Above the door of our pipetting workstation we need a front panel that also carries the run light. Heights are from the bench, depths from the front beam's front face.

- Beam: 653 to 683 high, with 7 mm through holes at height 663, in the middle and 340 mm to each side, countersunk to 11 mm in front. The panel lies against it.
- Side covers: 792 mm apart.
- Light strip: 791 mm long, 6 mm thick, 734 to 745.7 high, its front 1.5 mm ahead of the beam.
- LED board: 750 x 16 mm, upright, 736 to 752 high, its back at depth 17 mm.
- Door: its top edge, at 613, overlaps the panel in front.
- Door arms: 10 mm wide, centred 387.5 mm from the middle. They swing beneath the panel about an axis at depth 14.5 and height 632, with an inner radius of 35 mm.

Hands pass under the lower edge during loading. Surfaces are wiped with 70% ethanol. 200 a year.

One folded sheet can close the front, hold the light and give hands a safe edge. I use 1.5 mm DC01 steel, laser-cut, rounded at the edges, bent and powder coated. Steel takes welded studs at the beam's three holes, so the visible face needs no screws.

At height 734 the sheet turns back 20 mm and then up 20 mm. That makes a shelf for the light strip and a wall for the LED board. The bend's 1.5 mm inside radius ends below the board, which starts 2 mm above the shelf.

The lower edge is at 602 mm, 11 mm below the door's top. It is folded back, so hands going in meet a 3 mm radius instead of a cut edge, and the fold stiffens the part that hangs below the beam. Hands coming out meet the fold's rear edge, which the laser leaves square and sharp, so both its corners are rounded to 0.5 mm. An edge-rounding machine does this on both faces of the flat blank. It gives the notches' edges the same radius, which the drawing must call for in a note, as the model shows only the fold's.

At each end an 18 mm notch reaches up to 606 mm for the door arm. The corner left there is √(16² + 26²) = 30.5 mm from the hinge axis, 4.5 mm inside the arm's sweep. The length of 791 mm leaves 0.5 mm to each cover.

The model, in CadQuery:

```python
"""Fascia. Its top is folded back into the channel of the light strip, and its lower edge away from the hands.

z is the height from the bench; y = 0 lies 344.5 mm behind the beam's front face, and y grows toward the back.
"""

import cadquery as cq

SKIN_X = 395.5
SKIN_Y = 346
SHEET = 1.5
FASCIA_Z = 606
LIGHT_Z = (734, 746)
CHANNEL_Y = -327.5
ARM_X = 382.5
EDGE_R = 0.5  # on the notches' edges too, which are left square here

front, back = -SKIN_Y, CHANNEL_Y + SHEET
lip = front + SHEET / 2 + 10
bottom, top = FASCIA_Z - 3 - SHEET / 2, LIGHT_Z[0]

# corners of the bends, on both sides of the sheet
outside = [(front, bottom), (front, top), (back, top - SHEET)]
inside = [(front + SHEET, bottom + SHEET), (front + SHEET, top - SHEET), (CHANNEL_Y, top)]

fascia = (
    cq.Workplane("YZ", origin=(-SKIN_X, 0, 0))
    .polyline([
        (lip, bottom),
        outside[0],
        outside[1],
        inside[2],
        (CHANNEL_Y, top + 20),
        (back, top + 20),
        outside[2],
        inside[1],
        inside[0],
        (lip, bottom + SHEET),
    ])
    .close()
    .extrude(2 * SKIN_X)
)
for corners, r in ((inside, SHEET), (outside, 2 * SHEET)):
    for y, z in corners:
        fascia = fascia.edges(cq.selectors.NearestToPointSelector((0, y, z))).fillet(r)

for side in (1, -1):  # the door arms pass here
    fascia = fascia.cut(
        cq.Workplane("YZ", origin=(side * (ARM_X - 5), 0, 0))
        .moveTo(front, FASCIA_Z - 5)
        .lineTo(lip, FASCIA_Z - 5)
        .lineTo(lip, FASCIA_Z)
        .lineTo(front, FASCIA_Z)
        .close()
        .extrude(side * (SKIN_X - ARM_X + 5))
    )

for z in (bottom, bottom + SHEET):  # hands coming out meet the fold's rear edge
    fascia = fascia.edges(cq.selectors.NearestToPointSelector((0, lip, z))).fillet(EDGE_R)

result = fascia
```
